One hand of a greeter robot is shaped as if it held a microphone. The robot hears through other sensors, so this one is a prop with nothing inside.

- It is glued into a straight round channel through the closed hand, 11.2 mm across. The fingers cover 22 mm to either side of the channel's middle.
- The head has to show in front of the hand, and the tail shouldn't stick out behind it.
- People stand half a metre away, so it should read as a microphone at that distance.
- The hand may carry 100 g in all; stay under 20 g.
- 500 a year, painted, indoors.

A prop of a few grams at 500 a year doesn't earn a mould, so it is printed in resin, solid and in one piece, and painted. It weighs about 9 g.

The handle is 11 mm across, which leaves 0.2 mm in the channel for glue. It runs 56 mm back from the centre of the ball. With that centre 34 mm ahead of the channel's middle, the handle ends 22 mm behind it, level with the last finger.

The ball is 19 mm across, clearly thicker than the handle, which gives the familiar outline. Nineteen blind holes of 1.6 mm in its front suggest the grille. They are 2 to 3.5 mm deep, so they stay visible under paint.

CAD program (build123d, mm):

```python
"""Hand microphone, a dummy. Drawn from the ball's centre, 34 mm ahead of the channel's middle; +z points ahead, out of the hand."""

import math
from build123d import *

def polar(radius, count, first=0):
    turns = [math.radians(first + 360 * k / count) for k in range(count)]
    return [(radius * math.cos(t), radius * math.sin(t)) for t in turns]


def peg(start, way, length, d, draft=0):
    """A round pin or hole that widens from its start by its draft in degrees."""
    at = Plane(start, z_dir=way)
    return Solid.make_cone(d / 2, d / 2 + length * math.tan(math.radians(draft)), length, at) if draft else Solid.make_cylinder(d / 2, length, at)


MIKE_D = (19, 11)

ball, handle = MIKE_D
with BuildPart() as piece:
    Sphere(ball / 2)
    add(peg((0, 0, 0), (0, 0, -1), 56, handle))
    with BuildSketch(Plane.XY.offset(ball / 2 - 3.5)):
        with Locations((0, 0), *polar(2.6, 6), *polar(4.5, 6, 30), *polar(5.2, 6)):
            Circle(0.8)
    extrude(amount=5, mode=Mode.SUBTRACT)

result = piece.part
```
